- Holds an action camera's housing on a helmet or handlebar base; slides in, locks, and comes off with a two-finger pinch. 200,000 a year.
- Datum: the base's floor, mid-width, below the tilt axis. Sizes in mm.
- Base: channel 28.5 wide and 3.5 high under lips 24 apart, running from 10.4 ahead of the axis to 14.4 behind it. Floor rib 5.6 wide, 2.4 high. Nothing above 6; beyond its ends, nothing above 0.
- Tilt axis: crosswise, 14.6 up. The housing brings two fingers, 3 thick, radius 6.5, centred 3.1 each side of the middle.
- An M5 thumbscrew from the right, with an 8 mm shoulder, clamps all fingers with 500 N into an M5 cap nut, 8 across flats, on the left. The nut must not turn or fall out.
- Shock: 27 N, 33 from the tilt axis; the joint must hold by friction.
- Rain, mud, sea water.

Friction has to hold the angle, so I choose polycarbonate over slippery acetal, injection moulded and cored from below, with two slides for the cross hole and its seats.

Three fingers leave 3.2 mm gaps for the 3 mm ones. The nut sits in a hexagonal pocket with three crush ribs. As drawn, the ribs stand in three of the pocket's corners and reach in to 3.85 mm from the axis, where the nut's corners need 4.62 mm, so the nut can't be pressed home. Before the mould is made, the ribs must be turned by 30° about the axis, onto the middles of three flats, where the nut squeezes each by 0.15 mm.

Two arms run forward beside the deck. Their barbs are 31.5 mm across, so each bends in by 1.5 mm to pass the channel. An arm is 2.2 mm thick, 2.6 at its root, and 18.5 mm long to the barb. The strain is 3 × 2.6 × 1.5 / (2 × 18.5²) = 1.7%, which polycarbonate stands repeatedly. Shorter arms would strain more with the square of the length.

Barbs and rear ears are 25 mm apart, 0.2 more than the base. The finger grips end 0.3 mm ahead of the barbs, clear of the lips. A 6 × 2.6 mm channel clears the base's rib.

The model, in FreeCAD:

```python
"""Buckle."""

from math import copysign, cos, hypot, radians, sin, sqrt, tan
import FreeCAD as App
import Part
from FreeCAD import Vector

draft = 0.6
finger_t = 3
finger_gap = 3.2
finger_hole = 5.3
outer_finger = 2.6
fork_r = 7
clamp_x = finger_t / 2 + finger_gap + outer_finger
tilt_h = 14.6
nut_af = 8
nut_boss_d = 11.6
nut_boss_l = 3.3
buckle_w, deck_h, rail_h, grip_h, ear_h = 31.5, 5.8, 3.4, 6.6, 8.2
tongue_w, tongue_y, tip_y, ear_y, ear_t, arm_x, arm_t = 12.4, -10.5, -19, 14.5, 2.5, 12, 2.2
arm_root, arm_swell = 8, 0.4  # the arms thicken toward their roots; behind these they join the deck, as flanges under the base's rails
crease = 0.01  # radius at the foot of the arms' inner corners, which widens with the draft


def span(x0, x1, y0, y1):
    """Corners of the rectangle between two pairs of coordinates."""
    return [(x0, y0, 0), (x1, y0, 0), (x1, y1, 0), (x0, y1, 0)]


def block(x0, x1, y0, y1, z0, z1):
    """Box between three pairs of coordinates."""
    return Part.makeBox(x1 - x0, y1 - y0, z1 - z0, Vector(x0, y0, z0))


def pair(shape):
    """The same shape on the right and on the left."""
    return [shape, shape.mirror(Vector(0, 0, 0), Vector(1, 0, 0))]


def outline(z, inset, corners):
    """Wire at height z around corners (x, y, radius), counterclockwise, drawn in by inset."""
    bends = []
    for before, corner, after in zip(corners[-1:] + corners[:-1], corners, corners[1:] + corners[:1]):
        point = Vector(corner[0], corner[1], z)
        u = (point - Vector(before[0], before[1], z)).normalize()
        v = (Vector(after[0], after[1], z) - point).normalize()
        turn = u.cross(v).z
        r = corner[2]
        if r == 0:
            bends.append([point + (v - u) * (inset / turn)])
        else:
            side = copysign(1, turn)
            centre = point + (v - u) * (r / abs(turn))
            r -= side * inset
            out = Vector(0, 0, -side)
            bends.append([
                centre + out.cross(u) * r,
                centre - (v - u).normalize() * r,
                centre + out.cross(v) * r,
            ])
    edges = []
    for bend, following in zip(bends, bends[1:] + bends[:1]):
        if len(bend) == 3:
            edges.append(Part.Arc(*bend).toShape())
        edges.append(Part.LineSegment(bend[-1], following[0]).toShape())
    return Part.Wire(edges)


def barb(z, inset, x, y, arc_x, arc_y, r, tip_r):
    """Wire right of x and ahead of y, closed by an arc, with its foremost corner rounded."""
    right = Vector(1, 0, 0)
    centre = Vector(arc_x, arc_y, z)
    tip = Vector(x + tip_r, arc_y - sqrt((r - tip_r) ** 2 - (x + tip_r - arc_x) ** 2), z)
    out = (tip - centre).normalize()
    r, tip_r = r - inset, tip_r - inset
    start, joint, end = tip - right * tip_r, centre + out * r, centre + right * r
    lines = Part.makePolygon([end, Vector(end.x, y - inset, z), Vector(start.x, y - inset, z), start])
    return Part.Wire([
        Part.Arc(start, tip + (out - right).normalize() * tip_r, joint).toShape(),
        Part.Arc(joint, centre + (out + right).normalize() * r, end).toShape(),
        *lines.Edges,
    ])


def drafted(wire, z, height, *args):
    """Solid that starts from a wire at height z and narrows by the draft."""
    inset = abs(height) * tan(radians(draft))
    return Part.makeLoft([wire(z, 0, *args), wire(z + height, inset, *args)], True, True)


def bounded(curve, *points):
    """Face between a curve and the straight lines that close it."""
    lines = Part.makePolygon([curve.EndPoint, *points, curve.StartPoint])
    return Part.Face(Part.Wire([curve.toShape(), *lines.Edges]))


def arc_centre(x0, y0, x1, y1, r):
    """Centre of the arc that runs counterclockwise from one point to another."""
    chord = hypot(x1 - x0, y1 - y0)
    rise = sqrt(r**2 - (chord / 2) ** 2) / chord
    return (x0 + x1) / 2 - rise * (y1 - y0), (y0 + y1) / 2 + rise * (x1 - x0)


def round_top(solid):
    """Fillet around the top of the finger grip."""
    return solid.makeFillet(0.4, [e for e in solid.Edges if e.CenterOfMass.z > grip_h - 0.01])


def at_pivot(x, r, length, y=0, z=0):
    """Cylinder that runs to the right from x, placed relative to the pivot."""
    return Part.makeCylinder(r, length, Vector(x, y, tilt_h + z), Vector(1, 0, 0))


def lug(x, r, length):
    """Round head around the pivot, on a foot that widens down to the deck."""
    head = Part.Arc(Vector(x, r, tilt_h), Vector(x, 0, tilt_h + r), Vector(x, -r, tilt_h))
    face = bounded(head, Vector(x, -r - 0.3, deck_h), Vector(x, r + 0.3, deck_h))
    return face.extrude(Vector(length, 0, 0))


deck_x, tip_x, root_x = clamp_x + nut_boss_l, tongue_w / 2 + 0.2, arm_x - arm_swell

# spring arm and barbed tip
arm_outline = [
    (buckle_w / 2, tip_y - 3, 0), (buckle_w / 2, tongue_y, 0), (arm_x + arm_t, tongue_y, crease),
    (arm_x + arm_t, ear_y + 1, 0), (root_x, ear_y + 1, 0), (root_x, arm_root - 2, 0), (arm_x, tongue_y + 1, crease),
    (2 * tip_x - arm_x, tongue_y - 7, 0), (2 * tip_x - arm_x, tip_y - 3, 0),
]
bend_x, bend_y = arc_centre(tip_x, tip_y, buckle_w / 2, tongue_y - 2.5, 11)
arm = drafted(outline, 0, rail_h, arm_outline).common(
    drafted(barb, 0, rail_h, tip_x, ear_y + 2, bend_x, bend_y, 11, 1.5))

# finger grip: it ends ahead of the barb's face, clear of the base's rails
grip_r = 7.5
grip_x0, grip_y0 = tip_x + 0.2, tip_y + 0.4  # the arc of its front runs from here
grip_x1, grip_y1 = arm_x + 1.2, tongue_y - 3.5  # to here
arc_x, arc_y = arc_centre(grip_x0, grip_y0, grip_x1, grip_y1, grip_r)

grip_front = round_top(
    drafted(barb, rail_h, grip_h - rail_h, grip_x0, tongue_y + 5, arc_x, arc_y, grip_r, 1.3))
grip_back = round_top(drafted(outline, rail_h, grip_h - rail_h, [
    (grip_x1, tip_y - 6, 0), (grip_x1, tongue_y - 0.3, 0), (arm_x - 1.4, tongue_y - 0.3, 0),
    (grip_x0, tongue_y - 3.3, 0), (grip_x0, tip_y - 6, 0),
]))

# front and back meet on the parabola midway between the arc and the straight outer wall
focal = arc_x - (grip_x1 - grip_r)
vertex_x = arc_x - focal / 2
v0, v1 = -3.0, -2.7
parabola = Part.BezierCurve()
parabola.setPoles([
    Vector(vertex_x + v0 * v0 / (2 * focal), arc_y + v0, 0),
    Vector(vertex_x + v0 * v1 / (2 * focal), arc_y + (v0 + v1) / 2, 0),
    Vector(vertex_x + v1 * v1 / (2 * focal), arc_y + v1, 0),
])
front_zone = bounded(
    parabola,
    Vector(9, tip_y + 3, 0),
    Vector(0, tip_y + 3, 0),
    Vector(0, tip_y - 10, 0),
    Vector(vertex_x + v0 * v0 / (2 * focal), tip_y - 10, 0),
).extrude(Vector(0, 0, grip_h + 1))
grip = grip_front.common(front_zone).fuse([grip_back.cut(front_zone)], 1e-4)

core_h = grip_h - 2
grip_core = Part.makeCone(1.5, 1.5 - core_h * tan(radians(draft)), core_h, Vector(tip_x + 3.3, tip_y + 4, 0))
slot_x, slot_r = (deck_x + root_x) / 2, (root_x - deck_x + 0.1) / 2
slot_y = arm_root - slot_r
flange_slot = bounded(
    Part.Arc(Vector(slot_x + slot_r, slot_y, 0), Vector(slot_x, arm_root, 0), Vector(slot_x - slot_r, slot_y, 0)),
    Vector(slot_x - slot_r, arm_root - 3, 0),
    Vector(slot_x + slot_r, arm_root - 3, 0),
).extrude(Vector(0, 0, rail_h))
flange = block(deck_x - 1, arm_x + 1, arm_root - 2, ear_y + 1, 0, rail_h).cut(flange_slot)
arms = pair(arm.fuse(grip).cut(grip_core).fuse(flange))

# stop bar with its two ears
bar = drafted(outline, 0, ear_h, span(0.7 - buckle_w / 2, buckle_w / 2 - 0.7, ear_y, ear_y + ear_t))
bar = bar.makeChamfer(1.2, [
    e for e in bar.Edges if e.CenterOfMass.z > ear_h - 0.01 and abs(e.CenterOfMass.x) > 1
])
bar = bar.cut(block(-clamp_x, clamp_x, ear_y - 1, ear_y + ear_t + 1, deck_h, ear_h))
# each ear's face is sunk beside a rim
bar = bar.cut(pair(drafted(
    outline, ear_h, rail_h - ear_h, span(deck_x + 0.4, buckle_w / 2 - 2, ear_y - 1, ear_y + 0.8))))

# deck and tongue
deck_outline = [
    (-deck_x, ear_y + 1, 0), (-deck_x, -fork_r - 0.7, 1), (-tongue_w / 2, -fork_r - 0.7, 1),
    (-tongue_w / 2, tongue_y, 1), (tongue_w / 2, tongue_y, 1), (tongue_w / 2, -fork_r - 0.7, 1),
    (deck_x, -fork_r - 0.7, 1), (deck_x, ear_y + 1, 0),
]
tongue_bevel = Part.Face(Part.makePolygon([
    Vector(-tongue_w / 2, tongue_y - 0.2, deck_h - 1),
    Vector(-tongue_w / 2, tongue_y + 1, deck_h + 0.2),
    Vector(-tongue_w / 2, tongue_y - 0.2, deck_h + 0.2),
    Vector(-tongue_w / 2, tongue_y - 0.2, deck_h - 1),
])).extrude(Vector(tongue_w, 0, 0))
deck = drafted(outline, 0, deck_h, deck_outline).cut(tongue_bevel)
# shoulders behind the fingers
shoulders = pair(drafted(
    outline, deck_h, ear_h - deck_h + 0.3, span(clamp_x - 0.5, deck_x - 0.2, fork_r + 1.5, ear_y + 1)))

# three fingers and the nut's boss
grown = 2 * (tilt_h - deck_h) * tan(radians(draft))
middle = span(-(finger_t + grown) / 2, (finger_t + grown) / 2, -2 * fork_r, 2 * fork_r)
outer = span(clamp_x - outer_finger - grown / 2, clamp_x + grown / 2 + 0.1, -2 * fork_r, 2 * fork_r)
fingers = Part.Compound([
    drafted(outline, deck_h, 3 * fork_r, middle),
    *pair(drafted(outline, deck_h, 3 * fork_r, outer)),
])
fork = lug(-deck_x, fork_r, 2 * deck_x).common(fingers)
nut_boss = lug(0.5 - clamp_x, nut_boss_d / 2, -nut_boss_l - 0.3)

# pocket for a DIN 1587 M5 nut, with three crush ribs
rib_r = nut_af / 2 + 0.25
ribs = [
    at_pivot(-clamp_x - nut_boss_l, 0.4, nut_boss_l, rib_r * cos(radians(a)), rib_r * sin(radians(a)))
    for a in (0, 120, 240)
]
nut_r = (nut_af + 0.1) / 2 / cos(radians(30))
nut_pocket = Part.Face(Part.makePolygon([
    Vector(-clamp_x, nut_r * cos(radians(a)), tilt_h + nut_r * sin(radians(a)))
    for a in (30, 90, 150, 210, 270, 330, 30)
])).extrude(Vector(-nut_boss_l, 0, 0)).cut(ribs)

body = arms[0].fuse([arms[1], bar, deck, *shoulders, fork, nut_boss])
result = body.cut([
    nut_pocket,
    # seat for the knob
    at_pivot(clamp_x, 8.6 / 2, 1),
    at_pivot(-2 * deck_x, finger_hole / 2, 4 * deck_x),
    # channel for the base's guide rib, and coring
    block(-3, 3, tongue_y - 1, ear_y + ear_t + 1, 0, 2.6),
    *pair(drafted(outline, 0, deck_h - 1.8, span(4.8, deck_x - 1.8, -fork_r + 1.2, ear_y - 0.5))),
    drafted(outline, deck_h - 1.8, 4.5, span(2 - deck_x, 1.2 - clamp_x, -3.8, 3.8)),
]).removeSplitter()
Part.show(result)
```
